- Carries the control box above a fork carriage's top beam.
- Datum: carriage centre (x), middle of the fork shanks (y, rearward), forks' underside (z); mm.
- Beam: top face z 636, with M8 threads at x -438, -288 and -138, y 90.
- Box: 340 wide, 245 high, about 6 kg; its flat, closed back lies at y 116, centred at x -288, z 834.5. Four M5 studs reach through it, 160 either side and 112.5 above and below the centre.
- Behind: a mast plate begins at y 140.
- Two leads of 5 mm come from behind at x -158 and -140, z 664, and go forward under the box.
- The truck brakes hard; allow 1 g along y.
- 200 units yearly.

A single bent angle gives the box a back plate and a foot, with no welding. I use 5 mm S235, laser cut, folded and powder coated. That thickness takes the four M5 threads directly, so no nuts are needed behind.

The upright is 340 wide and rises 321 mm from the beam to the box's upper edge. The foot turns forward under the box, 43 mm deep overall, so nothing stands in the mast plate's way: the stand's rear face is at y 121. Three M8 hold it down.

The box's back is closed, so the middle of the plate does little. A window 270 x 170 with 20 mm corners saves 1.8 kg. The strips left beside it are 35 mm wide. At 1 g the box bends them with about 5 N m, or 17 MPa. Two 10 mm holes near the foot take grommets for the leads.

The model, in CadQuery:

```python
"""Stand."""

import cadquery as cq

CLEAR = {3: 3.4, 4: 4.5, 5: 5.5, 6: 6.6, 8: 9, 10: 11, 12: 13.5}  # ISO 273 medium
TOP_HIGH = 636
BOX_X, BOX_Z = -288, 834.5
LID = (350, 255, 14)
LID_SCREW_IN = 15
POSTS = [(x * (LID[0] / 2 - LID_SCREW_IN), z * (LID[1] / 2 - LID_SCREW_IN)) for x in (-1, 1) for z in (-1, 1)]
STAND_T, STAND_R, STAND_W = 5, 5, 340
STAND_FRONT, STAND_TOP, STAND_TOE = 116, 957, 78
STAND_WINDOW = (270, 170)
STAND_SCREWS = [(BOX_X + x, 90) for x in (-150, 0, 150)]
STAND_LEADS, GROMMET_HOLE = [(-158, 664), (-140, 664)], 10

back = STAND_FRONT + STAND_T
stand = (
    cq.Workplane("YZ", origin=(BOX_X - STAND_W / 2, 0, 0))
    .polyline([
        (back, TOP_HIGH),
        (STAND_TOE, TOP_HIGH),
        (STAND_TOE, TOP_HIGH + STAND_T),
        (STAND_FRONT, TOP_HIGH + STAND_T),
        (STAND_FRONT, STAND_TOP),
        (back, STAND_TOP),
    ])
    .close()
    .extrude(STAND_W)
    .edges(cq.selectors.NearestToPointSelector((BOX_X, STAND_FRONT, TOP_HIGH + STAND_T)))
    .fillet(STAND_R)
    .edges(cq.selectors.NearestToPointSelector((BOX_X, back, TOP_HIGH)))
    .fillet(STAND_R + STAND_T)
)

window = (
    cq.Workplane("XZ", origin=(BOX_X, STAND_FRONT, BOX_Z))
    .rect(*STAND_WINDOW)
    .extrude(-STAND_T)
    .edges("|Y")
    .fillet(20)
)
posts = (
    cq.Workplane("XZ", origin=(BOX_X, STAND_FRONT, BOX_Z))
    .pushPoints(POSTS)
    .circle(5 / 2)
    .extrude(-STAND_T)
)
leads = (
    cq.Workplane("XZ", origin=(0, STAND_FRONT, 0))
    .pushPoints(STAND_LEADS)
    .circle(GROMMET_HOLE / 2)
    .extrude(-STAND_T)
)
screws = (
    cq.Workplane("XY", origin=(0, 0, TOP_HIGH))
    .pushPoints(STAND_SCREWS)
    .circle(CLEAR[8] / 2)
    .extrude(STAND_T)
)

result = stand.cut(window).cut(posts).cut(leads).cut(screws)
```
